Please design the hub of an overload clutch in a small walking robot. It turns with the crankshaft, seats the clutch spring, and drives a dog disc that must be free to slide.

Distances run along the shaft from the loaded face of an E-clip, toward the dog:
- Shaft: 4 mm, with a flat leaving 3.4 mm, starting at 0. The clip (7 mm across, 0.6 thick) lies just behind 0 and takes the thrust.
- Spring: 12.2 mm outside, 10.2 inside, 5.9 long as fitted, 24 N.
- Dog disc: from 5.9 to 7.5. Under overload it backs off by up to 0.6 and must then stop. Its bore will be made to suit your hub.
- Output gear: its web begins at 7.5 and turns relative to you when the clutch slips.
- Housing: bore 12.8 mm, floor at −1.3.

The clutch slips at 0.15 N m greased and 0.21 dry. Light grease, indoors. 5,000 a year.

The disc must slide under load, so I mould the hub in acetal, which has low friction, and drive the disc by four ribs. They are 1.8 mm wide on a 7.6 mm core and reach 9.8 mm across. At 0.21 N m each rib carries 210/4.35/4 = 12 N. On 1.1 × 1.5 mm of flank that is about 7 MPa.

The ribs start at a shoulder at 5.3, which stops the disc after 0.6 mm. They end at 7.4, 0.1 short of the gear's web.

The spring centres on the 9.9 mm body and sits on a 12.2 mm flange at 0. The flange is 0.9 mm thick and lies round the clip in a 7.4 mm opening, so it uses length that the clip already takes. The body itself bears on the clip.

The D bore is 7.4 mm long with 0.6° of draft and is tightest at the dog end. The gate sits on a flat 0.5 mm deep on the flange's rim, so its stub can't scrape the housing.

The model, in CadQuery:

```python
"""Clutch hub. Keyed by the crankshaft's flat. Its flange lies round the E-clip and seats the spring, and its ribs drive the dog and let it slide.
Z runs along the shaft toward the dog; the clip's loaded face, from which the brief measures, is at Z = 3.5."""

import math

import cadquery as cq

FINE_DRAFT = 0.6  # posts, seats and bores
GATE_SUNK = 0.5  # keeps a gate's vestige off what moves past it or lies on it
OUTPUT_X = (9.6, 11, 12.5, 13.1)  # rim, web, face, hub
DOG_X = 9.4
DOG_TRAVEL = 0.6
CLUTCH_HUB_D = 9.8
SPRING_SEAT = (12.2, 3.5, 0.9)  # diameter, face and thickness
SPLINE = (7.6, 1.8)  # core, and width of its four ribs
CRANKSHAFT_D = 4
CRANKSHAFT_FLAT = 3.4
CLIP_D = 7


def posts(d, root, tip):
    """A round boss, d across at the tip."""
    root_r = d / 2 + (tip - root) * math.tan(math.radians(FINE_DRAFT))
    return (
        cq.Workplane("XZ")
        .polyline([(0, root), (root_r, root), (d / 2, tip), (0, tip)])
        .close()
        .revolve()
    )


def splines(start, end):
    core, rib = SPLINE
    plane = cq.Workplane("XY", origin=(0, 0, start))
    length = end - start
    ribs = (
        plane.rect(2 * CLUTCH_HUB_D, rib).extrude(length)
        .union(plane.rect(rib, 2 * CLUTCH_HUB_D).extrude(length))
        .intersect(plane.circle(CLUTCH_HUB_D / 2).extrude(length))
    )
    return plane.circle(core / 2).extrude(length).union(ribs)


def flatted_bore(d, over_flat, root, tip):
    """A drafted D section, its flat toward +y; d and over_flat are its sizes at the tip."""
    flat = over_flat - d / 2
    grown = (tip - root) * math.tan(math.radians(FINE_DRAFT))
    keep = (
        cq.Workplane("YZ")
        .polyline([(-d, root), (flat + grown, root), (flat, tip), (-d, tip)])
        .close()
        .extrude(d, both=True)
    )
    return posts(d, root, tip).intersect(keep)


(flange_d, seat, thick), shoulder, end = SPRING_SEAT, DOG_X - DOG_TRAVEL, OUTPUT_X[1] - 0.1

flange = (
    cq.Workplane("XY", origin=(0, 0, seat - thick))
    .circle(flange_d / 2)
    .circle((CLIP_D + 0.4) / 2)
    .extrude(thick)
)
gate_flat = cq.Workplane("XY", origin=(0, flange_d / 2 - GATE_SUNK, seat - thick / 2)).box(
    2 * flange_d, flange_d, 2 * thick, centered=(True, False, True)
)

result = (
    flange.cut(gate_flat)  # gated on the flat
    .union(posts(CLUTCH_HUB_D, seat, shoulder))
    .union(splines(shoulder, end))
    .cut(flatted_bore(CRANKSHAFT_D + 0.04, CRANKSHAFT_FLAT + 0.04, seat, end))
)
```
